Three motor leads, each 4.6 mm over the insulation and 10 mm apart in a row, pass down through a cast aluminium deck 2.5 mm thick. The slot is 12 × 31 mm with 4 mm corners at its upper face and narrows slightly downward. Above the deck, cooling air brings in rain and spray; below it is a closed space with a motor controller. The part must keep water out, hold the leads off the metal edge under constant vibration, and go in by hand without glue. A spraying drone has six such slots, so 60,000 are needed a year.

Sealing three leads and a slot at once, without glue, asks for a soft part that grips both. I mould it in EPDM, which stands water, weather and the warmth of the motor.

A flange of 15 × 34 mm, 1.2 mm thick, lies on the wet side and covers the slot's edge by 1.5 mm all round. The neck tapers with the slot at 4° and is 12.6 × 32 mm at its top, 0.6 mm wider and 1 mm longer than the slot. A neck of the slot's own size would not press on the metal, and water could pass. The rubber varies by about 0.2 mm over this width and 0.35 mm over this length, and the cast slot by up to 0.25 mm, so at least 0.15 mm of squeeze remains across the slot and 0.4 mm along it. Below the deck a lip of 13.2 × 33.6 mm snaps out; most of its hold is at the two ends, about 1.5 mm each, so the long sides squeeze through easily.

The three holes are 4 mm, 0.6 mm under the leads. Moulded rubber of this size varies by about 0.15 mm either way, which leaves at least 0.45 mm of squeeze on a lead; a hole of 4.5 mm could come out at 4.65 mm, wider than its lead. Between them 6 mm of rubber remains. The lip's sides slope at 30°, which helps it into the slot and out of the mould: its lower end is 11.8 mm wide and so starts in the 12 mm slot, where a slope of 20° would leave it at 12.3 mm.

The part in build123d (millimetres):

```python
"""Phase grommet."""

import math
from build123d import *

DECK_Z = 23.5
DECK_TOP = 26
ESC_X = 10
ESC_PHASE_X = 41
ESC_PHASE_PITCH = 10
PHASE_SLOT = (12, 31)
PHASE_LEAD_D = 4.6
ESC_PHASES = [(ESC_PHASE_X - ESC_X, k * ESC_PHASE_PITCH, 2.6) for k in (-1, 0, 1)]
X = Vector(1, 0, 0)
Z = Vector(0, 0, 1)
CUT = Mode.SUBTRACT


def tan(degrees):
    return math.tan(math.radians(degrees))


def facing(at, along):
    return Plane(origin=at, z_dir=along).location


def level(z, x=0, y=0, down=False):
    return Plane(origin=(x, y, z), x_dir=X, z_dir=-Z if down else Z)


def oblong(width, depth, radius, plane=Plane.XY):
    with BuildSketch(plane) as sketch:
        RectangleRounded(width, depth, radius) if radius else Rectangle(width, depth)
    return sketch.sketch


def rods(starts, along, d, length, draft=0, mode=Mode.ADD):
    """Round bosses or holes from each start; a positive draft narrows them."""
    foot = (Align.CENTER, Align.CENTER, Align.MIN)
    with Locations(*[facing(at, along) for at in starts]):
        if draft:
            Cone(d / 2, d / 2 - length * tan(draft), length, align=foot, mode=mode)
        else:
            Cylinder(d / 2, length, align=foot, mode=mode)


def posts(points, z0, z1, d, draft=0, mode=Mode.ADD):
    rods([(x, y, z0) for x, y in points], Z if z1 > z0 else -Z, d, abs(z1 - z0), draft, mode)


(width, length), deck = PHASE_SLOT, DECK_TOP - DECK_Z
with BuildPart() as grommet:
    extrude(oblong(width + 3, length + 3, 5), 1.2, taper=15)
    extrude(oblong(width + 0.6, length + 1, 4, level(0, down=True)), deck, taper=4)  # larger than the slot, which squeezes it
    extrude(oblong(width + 1.2, length + 2.6, 4.5, level(-deck, down=True)), 1.2, taper=30)
    posts([(0, y) for _, y, _ in ESC_PHASES], -2 * deck, deck, PHASE_LEAD_D - 0.6, mode=CUT)  # tight on the leads

result = grommet.part
```
